The auger of a concrete screed is a steel tube, 60 mm outside with a 5 mm wall. Design the shaft end through which its motor turns it; 150 a year. Measure outward from the tube's end. A fixed plate with a 46 mm opening stands from 12 to 28 mm. A self-aligning bearing of 30 mm bore sits from 30 to 68 mm. A coupling hub, also 30 mm in bore, covers 70 to 115 mm and takes a parallel key 8 × 7 × 40. Peak torque is 240 N m at up to 200 rpm. A jammed stone can load the bearing with 3.2 kN sideways. The auger is welded and straightened before it runs, and its seat must then be true to the bearing. Grit and cement water surround it.

The stub must weld well to the tube, so I turn it from S355. A plug of 49.7 mm enters the 50 mm bore for 45 mm and centres it. A 60 mm collar, 8 mm thick, meets the tube's end for the weld and stays 4 mm clear of the fixed plate.

One journal, 29.98 mm when finished, serves bearing and coupling and ends flush with the hub at 115 mm. It is ground between centres after welding, which removes the weld's distortion. A relief of 29.4 mm, 3 mm wide, lets the wheel run out beside the collar. A journal turned to 29.98 mm at once would leave nothing to grind, and a plain end would give the grinder's centre no hold. So the program builds the stub as it goes to the welder. Its journal is 30.5 mm, which leaves 0.5 mm to grind off, and its keyway is 4.25 mm deep, so that 4 mm remain. Its outer end has a 60° centre, 4 mm opening to 8.5 mm. I ask the designer of the stub at the auger's far end for one like it.

The finished keyway is 40 mm long and 4 mm deep and leaves 26 mm of solid shaft. There 240 N m gives 16 × 240,000 / (π × 26³) = 70 MPa of shear. At the relief the jammed stone adds bending of 3.2 kN × 41 mm, or 53 MPa. Both are modest for S355.

The part in FreeCAD (millimetres):

```python
"""Drive stub, as turned for welding; its journal is then ground to 29.98."""

import FreeCAD as App
import Part
from FreeCAD import Vector

AUGER_TUBE = 60
AUGER_WALL = 5
JOURNAL = 30
STUB_PLUG = 45
STUB_COLLAR = 8
DRIVE_STUB_L = 107
KEY_L = 40
KEY_W = 8
KEY_DEPTH = 4
GRINDING = 0.5  # left on the journal's diameter until the auger is welded
JOURNAL_D = JOURNAL + GRINDING
CENTRE = [(8.5, 0), (4, 3.9), (4, 8), (0, 8)]  # 60 degree centre for the grinder: diameter, depth
STUB_RELIEF = (29.4, 3)
X = Vector(1, 0, 0)
Z = Vector(0, 0, 1)


def turned(*profile):
    """The half section (diameter, z) of a round piece, to revolve about z."""
    points = [Vector(diameter / 2, 0, z) for diameter, z in profile]
    return Part.Face(Part.makePolygon(points + points[:1]))


def stub_profile(*journal):
    plug, (relief, width) = AUGER_TUBE - 2 * AUGER_WALL - 0.3, STUB_RELIEF
    return turned((0, -STUB_PLUG), (plug - 2, -STUB_PLUG), (plug, 1 - STUB_PLUG), (plug, 0), (AUGER_TUBE, 0), (AUGER_TUBE, STUB_COLLAR),
                  (relief, STUB_COLLAR), (relief, STUB_COLLAR + width), (JOURNAL_D, STUB_COLLAR + width), *journal)


KEY_Z = STUB_COLLAR + DRIVE_STUB_L - KEY_L / 2 - 4  # the key's middle on the drive stub

d, end = JOURNAL_D, STUB_COLLAR + DRIVE_STUB_L
profile = stub_profile((d, end - 1), (d - 2, end), *[(diameter, end - depth) for diameter, depth in CENTRE])
stub = profile.revolve(Vector(0, 0, 0), Z, 360)

# DIN 6885
floor = JOURNAL / 2 - KEY_DEPTH
r = KEY_W / 2
low, high = KEY_Z - KEY_L / 2, KEY_Z + KEY_L / 2
a = Vector(floor, -r, low + r)
b = Vector(floor, r, low + r)
c = Vector(floor, r, high - r)
e = Vector(floor, -r, high - r)
slot = Part.Wire([
    Part.Arc(a, Vector(floor, 0, low), b).toShape(),
    Part.LineSegment(b, c).toShape(),
    Part.Arc(c, Vector(floor, 0, high), e).toShape(),
    Part.LineSegment(e, a).toShape(),
])
keyway = Part.Face(slot).extrude(X * (KEY_DEPTH + GRINDING))  # out through the grinding stock

result = stub.cut(keyway)
Part.show(result)
```
